A transport robot carries its battery in a central bay. This part closes one long side of the bay and ties the frame together there. 600 a year, two per robot.

Datum: bay centre, top of the base plate; x aft, y outward.
- Battery: 240 mm wide, centred.
- Cross walls (3.04 mm steel): inner faces at x = ±190, slots for this part centred 60.2 mm up.
- Base plate (4.76 mm): slots at x = ±150, y = 123.
- Battery retainer: underside 158.5 mm up, M5 screws at x = ±32, y = 137. Its foam pushes up with 300 N on each side.
- Suspension pivot boss: 25 mm spigot at x = 160, 24.2 mm up, on both sides of the robot; 0.6 kN across its axis.
- On one side only, a shelf with two 20 × 4.76 mm tabs at x = −120 and −30, 107.9 mm up.
- Cables run along the outside and need holding.
- Dry indoor use.

The wall is part of a welded frame, so I cut it from 3.04 mm S235 by laser and fold it once. Tabs 20 mm wide on the foot and both ends drop into the neighbours' slots and set the wall without a jig. They stop 0.5 mm short of the far face.

The inner face stands at y = 121.5, 1.5 mm clear of the battery. Only the middle 110 mm rises to the retainer. There it folds outward into a 24 mm flange with two clinch nuts, away from the path of the pack. The retainer's 300 N, about 14 mm off the wall, gives 4,200 / 169 = 25 MPa at the fold.

Both pivots lie aft, so the wall on the far side is this one turned half round. I therefore cut the 25.3 mm boss hole at both ends and the tie slots in pairs. The shelf slots are in every wall and stay empty on one side. One part number serves both.

CAD program (CadQuery, mm):

```python
"""Battery wall. z counts from the ground, 39.76 below the top of the base plate; x and y are the brief's."""

import math
import cadquery as cq

SHEET = 3.04
PLATE = 4.76
BEND_R = 3.2
CLINCH = {4: 5.4, 5: 6.4}
BASE_Z = 35
FLOOR = BASE_Z + PLATE
CROSS_X = 190
SHELF_Z = 150
TAB_W, TAB_PLAY, TAB_SHORT = 20, 0.3, 0.5  # tabs in laser-cut slots set every plate, and end short of the far face
BATTERY_TAB_X = 150
UPRIGHT_TAB_Z = 100
SHELF_TAB_X = (-120, -30)
PIVOT_X = 160
PIVOT_Z = 64
BOSS_SPIGOT = 25
BATTERY, MAT_T, BATTERY_WALL_Y = (350, 240, 150), 3, 121.5
BATTERY_TOP = FLOOR + MAT_T + BATTERY[2]
RETAINER_Z = BATTERY_TOP + 5.5
RETAINER_W = 110
RETAINER_SCREWS = [(a * 32, b * 137) for a in (-1, 1) for b in (-1, 1)]
WALL_TIE = (80, 174)  # x (to either side) and z of the pairs of cable-tie slots
SIDES = (-1, 1)


def flange(y, z, width, height, t, radius=BEND_R):
    """A flange folded toward +y from the top edge of an upright plate. y, z: the edge, inside the bend; height: outside."""
    bend_y = y + radius
    end_y = y - t + height
    outer = radius + t
    c = math.sqrt(0.5)
    return (
        cq.Workplane("YZ")
        .moveTo(y, z)
        .threePointArc((bend_y - radius * c, z + radius * c), (bend_y, z + radius))
        .lineTo(end_y, z + radius)
        .lineTo(end_y, z + outer)
        .lineTo(bend_y, z + outer)
        .threePointArc((bend_y - outer * c, z + outer * c), (y - t, z))
        .close()
        .extrude(width / 2, both=True)
    )


top = RETAINER_Z - BEND_R - SHEET
tie_w = math.ceil(SHEET + 0.1)
# pairs of slots, each with a bridge between them for a cable tie
tie_slots = [(s * WALL_TIE[0], WALL_TIE[1] + r * (tie_w + 0.5)) for s in SIDES for r in SIDES]

wall = (
    cq.Workplane("XZ", origin=(0, BATTERY_WALL_Y + SHEET, 0))
    .moveTo(0, FLOOR)
    .rect(2 * CROSS_X, top - 6 - FLOOR, centered=(True, False))
    .extrude(SHEET)
    .moveTo(0, FLOOR)
    .rect(RETAINER_W, top - FLOOR, centered=(True, False))
    .extrude(SHEET)
    # tabs
    .pushPoints([(s * BATTERY_TAB_X, FLOOR) for s in SIDES])
    .rect(TAB_W, 2 * (PLATE - TAB_SHORT))
    .extrude(SHEET)
    .pushPoints([(s * CROSS_X, UPRIGHT_TAB_Z) for s in SIDES])
    .rect(2 * (SHEET - TAB_SHORT), TAB_W)
    .extrude(SHEET)
    # slots for the shelf's tabs
    .pushPoints([(x, SHELF_Z - PLATE / 2) for x in SHELF_TAB_X])
    .rect(TAB_W + TAB_PLAY, PLATE + TAB_PLAY)
    .cutBlind(SHEET)
    .pushPoints([(s * PIVOT_X, PIVOT_Z) for s in SIDES])
    .circle((BOSS_SPIGOT + TAB_PLAY) / 2)
    .cutBlind(SHEET)
    .pushPoints(tie_slots)
    .slot2D(5 + tie_w, tie_w)
    .cutBlind(SHEET)
)
wall = wall.union(flange(BATTERY_WALL_Y + SHEET, top, RETAINER_W, 24, SHEET))

screw_holes = (
    cq.Workplane("XY", origin=(0, 0, RETAINER_Z))
    .pushPoints([(x, y) for x, y in RETAINER_SCREWS if y > 0])
    .circle(CLINCH[5] / 2)
    .extrude(-SHEET)
)

result = wall.cut(screw_holes)
```
